In a robot's tool shaft a hard-anodised 15 mm square tube slides up to 192 mm, hundreds of times a minute, over open food and without lubricant. It runs through a housing made of two clamp plates. Measured from the housing's middle plane, the plates leave a square opening of 19.1 mm that reaches 13.5 mm up and down, and each plate has a slot 5.1 mm high and 24.5 long at that plane. Two identical bearings, one above the plane and one below, fill this housing and must not creep out; side loads reach about 70 N, and 300 bearings are made a year.

Dry running over food points to acetal in a PTFE-filled bearing grade, against the hard-anodised tube. At 300 a year a mould isn't worth having, so I mill the outside from stock and broach the square bore.

The bore is 15.3 mm. That 0.3 of play lets stock tube slide freely despite its tolerance. Outside it is 19 mm square, which leaves walls of 1.85. Each bearing is 20 mm long, so the pair guides the tube over 40 mm and stands 6.5 mm out of the housing at each end. There the plastic, not the plates, meets whatever reaches the end of the stroke.

On two sides a rib, 2 mm high and 2.5 wide, runs along one end. Back to back, the ribs of both bearings make 5 mm and drop into the plates' slots. Closing the plates traps them, without screws or glue.

The model, in OpenSCAD:

```openscad
// Slide bearing.

$fn = 96;

slide_tube = 15;
liner_w = 19;
liner_l = 20;
liner_play = 0.3;
liner_rib = 2;
liner_rib_h = 2.5;
eps = 0.01;

// Box centred in x and y, standing on z = 0
module box(x, y, z) {
    translate([-x / 2, -y / 2, 0])
        cube([x, y, z]);
}

module liner() {
    difference() {
        union() {
            box(liner_w, liner_w, liner_l);
            box(liner_w, liner_w + 2 * liner_rib, liner_rib_h);
        }
        translate([0, 0, -eps])
            box(slide_tube + liner_play, slide_tube + liner_play, liner_l + 2 * eps);
    }
}

liner();
```
